A small gearmotor turns an oil valve through 90 degrees, and this part links the two shafts. From the motor's face, its 2.48 mm shaft stands 4.25 mm high, with a flat 0.8 mm from the centre. The valve's end is a flat tang 1.6 mm thick and 4 mm wide, which reaches from 4.5 to 8.5 mm on the same axis. Both lie in a 6.1 mm bore. Torque is 0.02 Nm in use and 0.05 Nm at most, both ways. For service the motor is pulled straight out, while the valve stays in place. Each product has two, so 400 are made a year.

Since the motor must come out alone, one end is fixed and the other just slides on. The fixed end is a 2.5 mm bore with an M2 set screw, which bears on the motor shaft's flat. The sliding end is a slot 4 mm deep for the valve's tang. A slot of 3.7 mm has its floor 4.5 mm from the motor's face, just where the tang ends, so it leaves no end play, and any error in length presses the motor against the valve. At 4 mm there is 0.3 mm between the floor and the tang. The motor shaft's end stands 0.05 mm above the floor, so the end play is 0.25 mm.

The slot is 1.64 mm wide. The 0.04 mm of play lets the tang enter easily, and costs about 0.6 degrees each way, little in a 90 degree turn. At 0.05 Nm each side of the slot takes about 16 N, which is very light.

The outside is 5.6 mm, so it turns free in the 6.1 mm bore. It starts 0.5 mm off the motor's face and is 7.7 mm long. Stainless 316 holds a small thread well and does not rust. The piece is turned and reamed, then slotted and tapped.

CAD program (CadQuery, mm):

```python
"""Coupler. Z runs from the motor to the valve, and the motor's face is at z = 33."""

import cadquery as cq

motor_shaft_d = 2.5
motor_face = 33

tang_z = motor_face + 4.5
tang_w = 1.6
coupler_d = 5.6
coupler_bottom = motor_face + 0.5
coupler_top = tang_z + 3.7
slot_floor = tang_z - 0.3  # clear of the tang's end, so that motor and valve never press on each other
edge = 0.2

# A tapped hole from its mouth; the tap drill goes on through the far wall.
tap_d = 2
tap_pitch = 0.4
tap_depth = 2.4
tap_mouth = cq.Workplane("XZ", origin=(0, coupler_d / 2, motor_face + 2.4))

thread = tap_mouth.circle(tap_d / 2).extrude(tap_depth)
core = tap_mouth.circle((tap_d - tap_pitch) / 2).extrude(6)

slot = (
    cq.Workplane("XY", origin=(0, 0, slot_floor))
    .box(8, tang_w + 0.04, coupler_top - slot_floor, centered=(True, True, False))
)

result = (
    cq.Workplane("XY", origin=(0, 0, coupler_bottom))
    .circle(coupler_d / 2)
    .extrude(coupler_top - coupler_bottom)
    .edges("%CIRCLE")
    .chamfer(edge)
    .faces("<Z")
    .workplane()
    .hole(motor_shaft_d)
    .faces("<Z")
    .edges(cq.selectors.RadiusNthSelector(0))
    .chamfer(edge)
    .cut(slot)
    .cut(thread)
    .cut(core)
)
```
